One plate carries the propulsion motor and four steering servos inside a tube of 186 mm bore. Radii are from its centre; angles run anticlockwise from the top, seen from aft.

1. Motor, on the forward side: 26 mm pilot, four M4 screws at radius 22, at 0, 90, 180 and 270°. It weighs 1.5 kg, gives 3.2 N m at peak and sheds 100 W, which must pass through the plate.
2. A heat-conducting tube on the aft side, 84 mm outside and 56 mm inside: M5 screws at radius 35, at 70° and every 90° on; a 6 mm dowel at 115°.
3. Four servos: output shafts at radius 76, at 0, 90, 180 and 270°, true to their driven shafts within 0.1 mm. Each case is 20 x 40 mm, its middle 10 mm from the output and its length turned 10° from the tangent. Screws are M3, on 10 x 48 mm.
4. Four M5 spacers at radius 72, at 53° and every 90° on.
5. Dry air; 12 a year.

Everything here depends on position, so the features that align the drives are finished together. The blank is cut by laser from 5 mm 6061-T6 with stock left in its openings. The motor's pilot, the tube's recess, the servo windows and all holes are then milled in one set-up, which keeps the servos true to the centre.

The plate is 183 mm across, 1.5 mm clear of the bore all round. A recess of 84 mm, 1.5 mm deep, centres the heat tube on the aft face. The 3.5 mm web left under it joins motor and tube, and aluminium carries the 100 W across. A reamed 6 mm hole takes the dowel, so the motor's torque does not rest on screw clearance.

The servo windows are 20.1 × 40.1 mm, with 0.05 mm of play a side, so each case is located by its body and not by its ears. That play lets an output stray 0.07 mm cornerwise, and the heat tube's fits add to it, so each servo is screwed down only once its output sits in the coupler of its driven shaft. The ears screw into M3 threads in the plate, so no nuts are needed behind it.

The part in CadQuery (millimetres):

```python
"""Drive plate. The origin is the centre of its forward face; x points to the top and z points aft."""

import cadquery as cq

CLEAR = {3: 3.4, 4: 4.5, 5: 5.5, 6: 6.6}
QUARTERS = (0, 90, 180, 270)
STEER_R = 76
PILLAR_R = 72
PILLAR_TURN = 8
PLATE_R, PLATE_THICK = 91.5, 5
MOTOR_PILOT = 26
MOTOR_SCREW_R = 22
SERVO = (20, 40, 38)
SERVO_OFFSET = 10
SERVO_SKEW = 10
SERVO_SCREW = 3
MOUNT_R, MOUNT_SCREW_R = (28, 42), 35
MOUNT_RECESS = 1.5
MOUNT_DOWEL = (6, 12)
SERVO_PLAY = 0.05


def servo_cutout():
    """The window and the four screw holes of one servo, at the top of the plate."""
    window = (
        cq.Workplane("XY")
        .center(0, SERVO_OFFSET)
        .rect(SERVO[0] + 2 * SERVO_PLAY, SERVO[1] + 2 * SERVO_PLAY)
        .extrude(PLATE_THICK)
        .edges("|Z")
        .fillet(3 + SERVO_PLAY)
    )
    screws = (
        cq.Workplane("XY")
        .center(0, SERVO_OFFSET)
        .rarray(10, 48, 2, 2)  # a standard-size servo
        .circle(SERVO_SCREW / 2)
        .extrude(PLATE_THICK)
    )
    return (
        window.union(screws)
        .rotate((0, 0, 0), (0, 0, 1), SERVO_SKEW)
        .translate((STEER_R, 0, 0))
    )


plate = (
    cq.Workplane("XY")
    .circle(PLATE_R)
    .circle(MOTOR_PILOT / 2 + 0.02)
    .extrude(PLATE_THICK)
    .faces(">Z")
    .workplane(origin=(0, 0, 0))
    .circle(MOUNT_R[1])
    .cutBlind(-MOUNT_RECESS)
    .polarArray(PILLAR_R, 45 + PILLAR_TURN, 360, 4)
    .hole(CLEAR[5])
    .polarArray(MOUNT_SCREW_R, -20, 360, 4)
    .hole(CLEAR[5])
    .polarArray(MOTOR_SCREW_R, 0, 360, 4)
    .hole(CLEAR[4])
    .polarArray(MOUNT_SCREW_R, 115, 360, 1)
    .hole(MOUNT_DOWEL[0])
)

servo = servo_cutout()
for a in QUARTERS:
    plate = plate.cut(servo.rotate((0, 0, 0), (0, 0, 1), -a))

result = plate
```
